The deck of a hollow stacker fork, 1,150 mm long, closes the space between its two side plates flush with their top; x runs from the fork's root. The sides' inner faces are 78 mm from the centreline up to x = 1,020, doublers narrow this to 66 mm up to x = 320, and beyond the sides the deck covers a nose that is 180 mm wide to x = 1,070 and tapers to 76 mm at the tip. Half of a 1,400 kg pallet slides onto it and rests there, load wheels 96 mm wide and 82 mm across, at x = 748 and 858, can rise to 3 mm below the top face, and sensors take M4 screws at x = 1,105 and 1,123 underneath and, on one of the two forks, at x = 15 and 33 on top; 400 a year.

The deck spans the sides and, welded along them, shares the fork's bending as its top flange. If all 6.9 kN lay on it, 6 mm of steel across 156 mm would see about 20 MPa. Lengthwise it sees more: with the load's middle at x = 643, the root bends with 4.4 kN m. Sides and doublers of 12 x 70 mm and the deck make 203 cm⁴ there, with the top 29 mm from the neutral axis, so the deck is pulled with about 63 MPa, and its seams with up to 180 MPa at their worst spot. That is half the yield strength of S355. The deck is laser-cut from this steel and welded in flush, and the seams are ground smooth, so that no notch starts a crack and no edge catches a pallet.

- **Outline:** it steps in to 132 mm between the doublers, fills 156 mm between the sides, and widens over the nose to 180 mm before the taper. The tip's corners are rounded by 16 mm.
- **Wheel windows:** the wheels rise higher than the deck's underside, so two openings of 64 x 108 mm let them in. They leave 24 mm of steel on each side.
- **Tip screws:** countersunk, because pallets slide over them.
- **Root screws:** two plain 4.3 mm holes. Both forks have them, so that one part serves left and right.

The cut edges are broken by 0.3 mm.

The part in CadQuery (millimetres):

```python
"""Fork top."""

import cadquery as cq

SIDES = (-1, 1)
SEAM = 0.1  # fit-up gap of a weld
EDGE_BREAK = 0.3  # sanded onto the open cut edges of pieces too large to tumble
CLEAR = {3: 3.4, 4: 4.5, 5: 5.5, 6: 6.6, 8: 9, 10: 11, 12: 13.5, 16: 17.5}  # clearance holes
SINK = {4: 9.2, 6: 13.6}  # countersinks
BOGIE_X = 1450
BOGIE_PITCH = 110
LOAD_WHEEL_W = 96
PLATE_T = 12  # the carriage's plate, the fork's sides and their doublers
CARRIAGE_X = 635
FORK_SPAN = 680
FORK_L = 1150
FORK_W = 180
FORK_TOP_T = 6
FORK_NOSE_L = 80
FORK_X = CARRIAGE_X + PLATE_T
FORK_Y, FORK_TIP = (FORK_SPAN - FORK_W) / 2, FORK_X + FORK_L
NOSE_W = 76
NOSE_R = 10
NOSE_LEG, WHEEL_WINDOW = 50, (64, LOAD_WHEEL_W + 12, 8)  # a load wheel rises into each window when its bogie rocks
HEEL_L = 320
EYE_SCREWS = 18
TIP_EYE_X = FORK_TIP - 36
HEEL_EYE_AT = (FORK_X + 24, FORK_Y)
HEEL_EYE_HOLE = 4.3


def eye_screws(x, y):
    return [(x + s * EYE_SCREWS / 2, y) for s in SIDES]


NOSE_X = FORK_L - FORK_NOSE_L - NOSE_LEG  # the nose butts on the sides here, flush with them, so that its taper runs out to the full width


def top_path():
    half = [
        (0, 2 * PLATE_T - FORK_W / 2),  # the doublers lie flush here
        (HEEL_L + SEAM, 2 * PLATE_T - FORK_W / 2),
        (HEEL_L + SEAM, PLATE_T - FORK_W / 2),
        (NOSE_X, PLATE_T - FORK_W / 2),
        (NOSE_X, -FORK_W / 2),
        (NOSE_X + NOSE_LEG, -FORK_W / 2),
        (FORK_L, -NOSE_W / 2),
    ]
    return half + [(x, -y) for x, y in half[::-1]]


windows = (
    cq.Workplane("XY", origin=(BOGIE_X - FORK_X, 0, 0))
    .rarray(BOGIE_PITCH, 1, 2, 1)
    .rect(*WHEEL_WINDOW[:2])
    .extrude(-FORK_TOP_T)
    .edges("|Z")
    .fillet(WHEEL_WINDOW[2])
)

top = (
    cq.Workplane("XY")
    .polyline(top_path())
    .close()
    .extrude(-FORK_TOP_T)
    .edges("|Z")
    .filter(lambda edge: edge.Center().x > NOSE_X + 1)
    .fillet(NOSE_R + FORK_TOP_T)
    .cut(windows)
    .faces("<Z or >Z")
    .edges()
    .chamfer(EDGE_BREAK)
)

result = (
    top.pushPoints(eye_screws(HEEL_EYE_AT[0] - FORK_X, 0))
    .hole(HEEL_EYE_HOLE)
    .pushPoints(eye_screws(TIP_EYE_X - FORK_X, 0))
    .cskHole(CLEAR[4], SINK[4], 90)
)
```
